This piece ties together the front of a soldering robot's base: two side rails, and between them the bed on which the table runs. From the base's centre line and the rails' lower edge, the rails have M6 threads 217 mm to each side at heights 25 and 101, and the bed has them 48 mm to each side at height 98. With the table forward, it and its load put 87 N on the bed's two screws. Two console cheeks lie against its ends, 233 mm from the centre, each held by M3 screws at heights 33 and 95, 6 mm ahead of the rails. Console leads pass from front to back, up to 175 mm from the centre and from height 20 to 63. The console's sheets leave the heights from 1.5 to 118.5 mm free, and 18 mm of depth, but only 15 mm at the two ends, where the sheets have tabs. The yearly need is 200.

The rails and the bed end in one plane, so a flat plate does the work. I cut it by laser from 12 mm 6061-T6. That thickness lets the M3 threads for the cheeks sit centrally in the edge, 6 mm ahead of the rails, with 4.5 mm of metal on each side.

The plate is 466 x 116 mm. A window of 390 x 71 mm passes the leads and leaves a frame: 38 mm at the ends for the rail screws, 32 mm above for the bed screws and 13 mm below. The upper strip carries the bed. Taken as free to turn at its ends, with 44 N at each bed screw, it sags 44 x 147 x (3 x 390² − 4 x 147²) / (24 x 69,000 x 32,768) = 0.04 mm.

The six M6 clearance holes are 6.6 mm. Holes and edge threads are drilled and tapped in a jig after cutting.

The model, in CadQuery:

```python
"""Front member. z counts from the bench, 15 mm below the rails' lower edge; the rails end at y = 0, and the plate lies ahead of them, toward -y."""

import cadquery as cq

PITCH = {2: 0.4, 2.5: 0.45, 3: 0.5, 4: 0.7, 5: 0.8, 6: 1, 8: 1.25}
CLEAR = {2.5: 2.9, 3: 3.4, 4: 4.5, 5: 5.5, 6: 6.6}
BASE_W = 470
BASE_H = 120
FOOT_H = 15
HALF, DECK = BASE_W / 2, FOOT_H + BASE_H
SIDE_PORT_X, SIDE_PORTS = -18, (25, 101)  # screw ports of the extrusion
FRONT_T = 12
CHEEK_T = 2
CHEEK_SCREW_Z = (48, 110)
HOOD_HALF = HALF - CHEEK_T
BED_Z = 131
BED_PORT = (48, -18)


def plate(x, z, radius):
    """A rounded plate of the member's thickness, between two x and two z values."""
    return (
        cq.Workplane("XZ", origin=((x[0] + x[1]) / 2, 0, (z[0] + z[1]) / 2))
        .rect(x[1] - x[0], z[1] - z[0])
        .extrude(FRONT_T)
        .edges("|Y")
        .fillet(radius)
    )


def tapped(side, m, depth):
    """Blind threads in an end face, with the tap drill three pitches deeper."""
    places = cq.Workplane("YZ", origin=(side * HOOD_HALF, -FRONT_T / 2, 0)).pushPoints([(0, z) for z in CHEEK_SCREW_Z])
    thread = places.circle(m / 2).extrude(-side * depth)
    drill = places.circle((m - PITCH[m]) / 2).extrude(-side * (depth + 3 * PITCH[m]), combine=False)
    return thread.union(drill)


def frame_screws():
    """Where a cross member is screwed to the side rails and the Y bed."""
    rails = [(side * (HALF + SIDE_PORT_X), FOOT_H + z) for side in (-1, 1) for z in SIDE_PORTS]
    return rails + [(side * BED_PORT[0], BED_Z + BED_PORT[1]) for side in (-1, 1)]


result = (
    plate((-HOOD_HALF, HOOD_HALF), (FOOT_H + 2, DECK - 2), 2)
    .cut(plate((-195, 195), (30, 101), 8))
    .cut(cq.Workplane("XZ").pushPoints(frame_screws()).circle(CLEAR[6] / 2).extrude(FRONT_T))
    .cut(tapped(1, 3, 8))
    .cut(tapped(-1, 3, 8))
)
```
